Each of two servos in a prosthetic hand winds one line in while it lets another out, and needs a drum for them: two drums a year. The drum lies on a bought metal horn, 15 mm across and 1 mm thick, with four 2 mm holes on a 10.6 mm circle. From the horn's axis and outer face, the head of the centre screw is 5.5 mm across and stands 2 mm high. Both lines, 0.8 and 0.7 mm thick, are tied to the horn and come out through one of its holes, from which they wind opposite ways. The closing line must wind at a radius of about 6.7 mm and the opening line at about 4.6 mm, over 120° of turn. At stall the closing line pulls with about 85 N and the opening line with up to 130 N. A fixed cradle of 7.8 mm radius partly surrounds the drum, and a wall stands 3.1 mm from the horn's face.

Two winding radii would normally need two drums side by side, but only 3.1 mm is free. Because the turn is just 120°, one round drum set 1.25 mm off the axis does both jobs: the lines lie at 5.65 mm from its own centre, so one side winds at up to 6.9 mm and the other down to 4.4.

The horn's disc serves as the inner flange. The part is therefore only a 1 mm high drum and a 1.5 mm outer flange, 15 mm across, which clears the cradle by 0.3 mm. A 5.6 mm bore centres it on the screw's head, and a 1.9 mm peg sets its angle: it stands in the hole next to the lines' own, on the side to which the closing line winds.

The lines are tied to metal, so the PLA is mostly squeezed: at the screw's head by at most 2 × 130 N on 5.5 x 2 mm, or 24 MPa, and under the opening line by 130 N on 5.65 x 0.7 mm, or 33 MPa. PLA bears about 60. It is printed solid and flat on its flange, so this acts along the layers, and the bore is drilled to size.

The lines also grip the drum and try to turn it on the horn, with up to the whole stall torque of 85 N × 6.7 mm, or 0.57 N m. On the peg alone, 5.3 mm off the axis, that would be 107 N on 2.8 mm², or 38 MPa, and would shear it off between its layers. So the drum is glued to the horn with epoxy, which also keeps it from sliding off: about 55 mm² of glue, on average 4.3 mm from the axis, then carry 2.4 MPa. Both faces are roughened first, and the lines' hole is kept free of glue.

CAD program (CadQuery, mm):

```python
"""Pulley. An eccentric drum and its outer flange. It lies on the horn, centred by the screw's head and clocked by a peg."""

import cadquery as cq

LINE_D = 0.8
PULLEY_D, PULLEY_T = 15, 2.5
HORN_T = 1
HORN_CIRCLE = 10.6
GROOVE_W, PULLEY_BORE, PEG_D = 1, 5.6, 1.9  # the bore is centred on the horn screw's head
WINDING_R, ECCENTRIC = 5.65, 1.25  # the groove lies off the axis: it winds the closing line at about 6.7 and the opening line at 4.6

drum = cq.Workplane("XY").center(0, ECCENTRIC).circle(WINDING_R - LINE_D / 2).extrude(GROOVE_W)
flange = (
    cq.Workplane("XY", origin=(0, 0, GROOVE_W))
    .circle(PULLEY_D / 2)
    .extrude(PULLEY_T - GROOVE_W)
    .faces(">Z")
    .edges()
    .chamfer(0.3)
)
peg = cq.Workplane("XY").center(0, HORN_CIRCLE / 2).circle(PEG_D / 2).extrude(-HORN_T)

result = (
    drum.union(flange)
    .union(peg)
    .faces(">Z")
    .workplane(origin=(0, 0, PULLEY_T))
    .hole(PULLEY_BORE)
)
```
